Two spirit levels are let into the top of a test platen, and each needs a mount. The level is a plain acrylic vial, 7 mm in diameter and 30 mm long, with 2 minutes of arc a division. It is set true with adhesive while the platen stands level, so it needs some freedom until the glue cures.

The platen has a pocket for each mount, 58.2 x 20.2 mm and 8 mm deep, with 3.2 mm corners. Two M3 threads lie in its floor, 23 mm either side of the middle. Devices are bolted across the platen, so the mount and its screws must not stand above it. The bubble has to be easy to read from above under lab lamps. Eighty mounts a year.

The pocket sets the outline: 58 x 20 x 8 mm with 3.2 mm corners, which drops in with 0.1 mm a side and ends flush. I mill it from 6061-T6 and anodise it black, so the bubble stands out and the lamps don't glare from the metal.

The vial lies in a trough 7.1 mm wide and 7.3 mm deep, open at the top. In a trough only 7 mm deep its upper side would come level with the platen, or a few hundredths of a millimetre above it on its adhesive. A device bolted across the platen would then bear on the acrylic, and tipping the vial would lift one end further still. The 7.3 mm leave 0.7 mm of floor, which rests on the floor of the platen's pocket. On 0.05 mm of adhesive the vial lies 0.25 mm below the platen, and one end can rise by that much, about half a degree over its 30 mm. The trough is 36 mm long. This leaves 3 mm of room for adhesive at each end, and the vial can be tipped slightly until it reads true.

The M3 heads are sunk 3.4 mm at 23 mm from the middle. Between their counterbores and the trough's ends 1.75 mm of metal remains, enough to keep glue out of the screws.

CAD program (CadQuery, mm):

```python
"""Vial holder."""

import cadquery as cq

CLEAR = {3: 3.4, 4: 4.5, 5: 5.5, 6: 6.6, 8: 9}
COUNTERBORE = {3: 6.5, 4: 8, 5: 10, 6: 11, 8: 14.5}
SINK = {d: d + 0.4 for d in CLEAR}  # depth of a counterbore
HOLDER = (58, 20, 8)
VIAL = (7, 30)
VIAL_ROOM = 0.3  # the trough is so much deeper than the vial, for adhesive and tipping
HOLDER_SCREW_X = 23

HOLDER_SCREWS = [(-HOLDER_SCREW_X, 0), (HOLDER_SCREW_X, 0)]

trough = cq.Sketch().rect(VIAL[1] + 6, VIAL[0] + 0.1).vertices().fillet(3.1)

result = (
    cq.Workplane("XY")
    .box(*HOLDER, centered=(True, True, False))
    .edges("|Z")
    .fillet(3.2)
    .faces(">Z")
    .workplane(origin=(0, 0, 0))
    .placeSketch(trough)
    .cutBlind(-(VIAL[0] + VIAL_ROOM))
    .faces(">Z")
    .workplane(origin=(0, 0, 0))
    .pushPoints(HOLDER_SCREWS)
    .cboreHole(CLEAR[3], COUNTERBORE[3], SINK[3])
)
```
